Each leg of a survey drone is a carbon tube that must be held on the side of an aluminium frame. Datum: middle of the frame's side face, x along it, y outward, z up.

- Frame face: 36 mm high, with M3 threads at x = ±23, z = ±10. Covers leave an opening 57 mm wide.
- Tube: 20 mm outside, 18 mm inside, leaning 17° outward as it goes down. Its upper end is centred at y = 15.3, z = 8.6.
- The tube has a 4.2 mm cross hole along x at y = 26.4, z = −27.8.
- The leg must come out for repair.
- Worst landing: 110 N upward at y = 65, z = −154.
- Outdoors, 0 to 40 °C, wet.
- 200 a year for this model; about 5,000 aircraft a year will use the same part.

The load turns the joint about the frame face with 110 N × 65 mm = 7.2 N m. Across 20 mm between screw rows that is 180 N a screw, easy for M3. Stiffness in the wet matters more, so I choose glass-filled nylon, moulded because the other aircraft share the tool.

A 55.4 mm flange, 10 mm deep, bolts to the frame and fits the covers' opening. A barrel of 33 mm holds the tube over 48 mm, more than two diameters, and a shoulder stops its end.

Moulded bores need draft, which would grip the tube at one end only. So the tube sits on eight ribs, bored to 20.2 mm after moulding. Only the ribs are cut, and the leg still slides out once its M4 cross bolt is removed. Flats seat the bolt's head and nut.

Pockets from the back keep the plastic from forming thick lumps that would sink.

The part in CadQuery (millimetres):

```python
"""Leg socket. The ribs are bored true after moulding, and the screws' holes drilled.
The middle of the frame's side face lies at y = 67 here, not at the origin; x and z are as in the brief."""

from math import radians, tan
import cadquery as cq

SIDES = (1, -1)


def four(x, y):
    return [(x, y), (x, -y), (-x, y), (-x, -y)]


WALL = 2
GAP = 0.3
GLUE = 0.2
LEAD_IN = 0.5
M3_CLEAR = 3.4
M4_CLEAR = 4.5
M4_SPOT_FACE = 13
DRAFT, LEAST_DRAFT, SHUT_OFF = 1, 0.6, 3  # degrees: on moulded walls, on hidden and polished ones, and where steel shuts on steel
ARM_Z = 401
FRAME_SIDE = 67
FRAME_H = 18
LEG_Y = 132
BRANCH_Z = 247
LEG_LEAN = 17
LEG_D = 20
LEG_TO = 170
LEG_SOCKET_D = 33
LEG_SOCKET_FROM = 122
LEG_COLLAR = 14
LEG_BOLT = 132
LEG_SCREWS = four(23, 10)
LEG_FLANGE = 10
LEG_PLATE = 56
LEG_BARREL = [(29, 0), (LEG_SOCKET_D, 3), (LEG_SOCKET_D, 17), (29, 19), (29, 22), (LEG_SOCKET_D, 25), (LEG_SOCKET_D, 48), (22, 55)]  # diameter, height over the mouth
LEG_ROOM, LEG_RIBS, LEG_WALL, LEG_FLANK, LEG_SEAT = (23, 25.4), 8, 2.8, 26.5, LEG_TO - LEG_SOCKET_FROM
LEG_COLUMNS, LEG_ROWS = [(7.6, 12.4), (20.2, 7.2)], [(36.6, 10.2), (49.3, 10)]  # middle and size of the pockets in a socket's back

LEG_IN_BODY = cq.Location((0, LEG_Y, BRANCH_Z - ARM_Z), (1, 0, 0), LEG_LEAN)
LEG_MOUTH = LEG_IN_BODY * cq.Location((0, 0, LEG_SOCKET_FROM))


def inward(x=0, y=0, z=0):
    """A plane along the leg that faces the frame, placed from the middle of the mouth."""
    return cq.Plane(LEG_MOUTH * cq.Location((x, y, z), (1, 0, 0), 90))


def oblong(length, width, r=0):
    sketch = cq.Sketch().rect(length, width)
    return sketch.vertices().fillet(r) if r else sketch


def taper(depth, angle=DRAFT):
    return depth * tan(radians(angle))


def flared(plane, length, width, depth, angle=DRAFT, r=0):
    """An oblong core that widens with depth, its corners kept sharp if r is 0."""
    more = taper(abs(depth), angle)
    end = oblong(length + 2 * more, width + 2 * more, r + more if r else 0)
    return cq.Workplane(plane).placeSketch(oblong(length, width, r), end.moved(cq.Location((0, 0, depth)))).loft()


def turned(profile):
    """Revolves corners given as (diameter, place along the leg's axis)."""
    return cq.Workplane(inward()).polyline([(d / 2, h) for d, h in profile]).close().revolve(360, (0, 0), (0, 1))


def leg_flange(inset, depth):
    """The mould opens square to the leg, so the flange's lower edge leans a little more than the leg."""
    height, sections = 2 * (FRAME_H - 1 - inset), []
    for y in (0, depth):
        side, low = taper(y, LEG_LEAN / 2), taper(y, LEG_LEAN + DRAFT)
        section = oblong(LEG_PLATE - 2 * (inset + side), height - side - low, 5 - inset)
        sections.append(section.moved(cq.Location((0, (low - side) / 2, -y))))
    return cq.Workplane("XZ", origin=(0, FRAME_SIDE, 0)).placeSketch(*sections).loft()


def socket_moulding():
    """Cored from the back, and ribbed round the leg."""
    def flank(depth):
        more = 0.1 + taper(depth, SHUT_OFF)
        half = [(d / 2 + more, z + more) for d, z in [(LEG_SOCKET_D, LEG_FLANK), *LEG_BARREL[-2:]]]
        corners = half + [(-x, z) for x, z in half[::-1]]
        return cq.Sketch().polygon(corners + corners[:1]).moved(cq.Location((0, 0, depth)))

    top, shell = LEG_BARREL[-1][1], LEG_SOCKET_D - 4.4

    cells = [
        flared(inward(side * x, -5, z), width, height, 20, r=LEG_WALL / 2).val()
        for side in SIDES for x, width in LEG_COLUMNS for z, height in LEG_ROWS
    ]
    pockets = (
        leg_flange(LEG_WALL, LEG_FLANGE - 3.5)
        .union(flared(inward(0, -6, 39), LEG_SOCKET_D - 4, 18, 20, r=LEG_WALL / 2))
        .intersect(cq.Workplane(obj=cq.Compound.makeCompound(cells)))
        .cut(turned([(0, 0), (shell, 0), (shell, LEG_SEAT + 1), (LEG_D, top - 1), (0, top - 1)]))
    )

    room = cq.Workplane(cq.Plane(LEG_MOUTH)).placeSketch(oblong(*LEG_ROOM, 11)).extrude(LEG_SEAT, taper=LEAST_DRAFT)
    for k in range(LEG_RIBS // 2):
        across = cq.Plane(LEG_MOUTH * cq.Location((0, 0, 0), (0, 0, 1), 360 * k / LEG_RIBS))
        room = room.cut(flared(across, LEG_SOCKET_D, WALL, LEG_SEAT, LEAST_DRAFT))
    room = room.union(turned([
        (0, 0), (LEG_D + GLUE + 2 * LEAD_IN, 0), (LEG_D - GLUE, LEAD_IN + GLUE), (LEG_D - GLUE - 2 * taper(LEG_SEAT, LEAST_DRAFT), LEG_SEAT),
        (LEG_D - 2.4, LEG_SEAT), (LEG_D - 3, LEG_SEAT + 4), (0, LEG_SEAT + 4),
    ]))

    flanks = cq.Workplane(inward()).placeSketch(flank(0), flank(25)).loft()  # straight flanks join barrel and flange
    over = cq.Workplane(cq.Plane(LEG_MOUTH * cq.Location((0, 0, top - GLUE), (1, 0, 0), -LEAST_DRAFT))).rect(100, 100).extrude(30)
    bounds = cq.Workplane(origin=(0, (FRAME_SIDE + LEG_Y) / 2, 0)).box(LEG_PLATE - 2 * GAP, LEG_Y - FRAME_SIDE, 100)
    part = (
        turned([(0, 0), *LEG_BARREL, (0, top)])
        .union(flanks)
        .cut(over)
        .union(leg_flange(0, LEG_FLANGE))
        .intersect(bounds)
        .cut(pockets)
        .cut(room)
    )
    for side, hand in four(1, 1):  # flats for the bolt's head and nut
        part = part.cut(flared(inward(side * (LEG_COLLAR + 2), 0, LEG_BOLT - LEG_SOCKET_FROM), 4, M4_SPOT_FACE, hand * 10, LEAST_DRAFT))
    return part


moulding = socket_moulding()
bore = cq.Workplane(cq.Plane(LEG_MOUTH)).circle((LEG_D + GLUE) / 2).extrude(LEG_SEAT)
screws = cq.Workplane("XZ", origin=(0, FRAME_SIDE, 0)).pushPoints(LEG_SCREWS).circle(M3_CLEAR / 2).extrude(-LEG_FLANGE)
bolt_from = (LEG_IN_BODY * cq.Location((-20, 0, LEG_BOLT))).toTuple()[0]
bolt = cq.Workplane("YZ", origin=bolt_from).circle(M4_CLEAR / 2).extrude(40)

result = moulding.cut(bore).cut(screws).cut(bolt)
```
